How deep a robot's arm reaches into the mould is set by a stop that rides on the arm's moving stage and lands on a fixed shock absorber. The stage's side is flat, with a row of M6 threads 20 mm apart up its middle line. The absorber stands upright, its axis 19 mm out from that side and 23.5 mm off the middle line, and has an 18 mm cap. On the absorber's side, a fixed plate begins 40.5 mm from the middle line. The absorber stands in a second fixed plate, which runs on under the stop; when the absorber is pushed in, the top of its cap is 20 mm above that plate. The landing pushes up with about 1.1 kN. The setter moves the stop when the mould changes and needs fine adjustment between the 20 mm steps. Two to a robot, 600 a year.

The landing force acts beside the screw row, so the stop is shaped like a flag: a staff on the stage and a block out over the absorber. I mill it from 6061-T6 flat bar, 38.1 mm thick, which puts the absorber's axis at mid-thickness.

The staff is 17 mm wide and takes three M6 screws at the row's 20 mm pitch. The offset force makes 1100 × 23.5 = 26 N m. With its share of the direct push, an outer screw carries about 0.75 kN sideways.

The flag is 25.4 mm high and reaches 31.5 mm from the middle line, 9 mm short of the fixed plate. An M8 thread runs through its full height above the absorber. A screw with a lock nut there gives the fine setting, and its head takes the blow. The staff hangs 34.3 mm below the flag, so the head must stand at least 34.3 − 20 = 14.3 mm below the flag. Screwed right in on a 4 mm lock nut alone, the 5.3 mm head would stand only 9.3 mm below, and the staff would strike the absorber's plate 5 mm before the absorber's stroke ends. So I put a second M8 nut, 6.8 mm high, on the screw and run it up tight under the head; it keeps the head at 16.1 mm or more, and the staff at least 1.8 mm clear of the plate. Should it work loose, it is still caught between the head and the lock nut. A 5 mm radius eases the corner between staff and flag.

CAD program (FreeCAD, mm):

```python
"""Depth stop. A flag whose staff is screwed to the side of the arm's moving stage; on the robot's other arm it is turned half round about z.

x = 0 at mid-thickness, 19.05 from the stage's side; y = 0 on the screw row, with the absorber toward -y; z = 0 at the flag's underside, z up.
"""

import math
import FreeCAD as App
import Part
from FreeCAD import Vector

DOWN = Vector(0, 0, -1)
LEFT = Vector(-1, 0, 0)
CLEAR = {3: 3.4, 4: 4.5, 5: 5.5, 6: 6.6, 8: 9, 10: 11}
MILL_R = 5  # inside corners of milled pieces

G15_HEIGHT = 28  # a profile rail and its block, to ISO 12090
INNER_D = 32
MIDDLE_W = 56
MIDDLE_D = 25
MIDDLE_V = -INNER_D / 2 - G15_HEIGHT - MIDDLE_D / 2
STOP_BLOCK = (38.1, 40, 25.4)
DOWN_STOP_AT = (-(MIDDLE_W + STOP_BLOCK[0]) / 2, -80)
DEPTH_PITCH = 20
DEPTH_TAIL = 17


def holes(points, way, d, depth):
    return [Part.makeCylinder(d / 2, depth, p, way) for p in points]


def shape(x, *corners):
    """A face at x through corners (y, z, radius)."""
    points = [Vector(x, y, z) for y, z, _ in corners]
    ends, edges = [], []
    for k, here in enumerate(points):
        a = (points[k - 1] - here).normalize()
        b = (points[(k + 1) % len(points)] - here).normalize()
        radius, half = corners[k][2], a.getAngle(b) / 2
        reach = radius / math.tan(half)
        middle = here + (a + b).normalize() * (radius * (1 / math.sin(half) - 1))
        ends.append((here + a * reach, middle, here + b * reach))
    for (start, middle, end), (following, _, _) in zip(ends, ends[1:] + ends[:1]):
        edges.append(Part.Arc(start, middle, end).toShape())
        edges.append(Part.LineSegment(end, following).toShape())
    return Part.Face(Part.Wire(edges))


def depth_holes(stop, count=3):
    """The heights of a depth stop's screws, or of the whole row that it can be moved along."""
    return [stop + STOP_BLOCK[2] / 2 - k * DEPTH_PITCH for k in range(count)]


(w, d, h), staff, low = STOP_BLOCK, DEPTH_TAIL / 2, depth_holes(0)[-1] - 7
stop = shape(-w / 2, (staff, low, 2), (staff, h, 2), (staff - d, h, 2), (staff - d, 0, 2), (-staff, 0, MILL_R), (-staff, low, 2)).extrude(Vector(w, 0, 0))
stop = stop.cut(holes([Vector(0, DOWN_STOP_AT[1] - MIDDLE_V, h)], DOWN, 8, h))  # M8 for the setting screw; a second nut under its head keeps the staff off the absorber's plate
stop = stop.cut(holes([Vector(w / 2, 0, z) for z in depth_holes(0)], LEFT, CLEAR[6], w))

result = stop
Part.show(result)
```
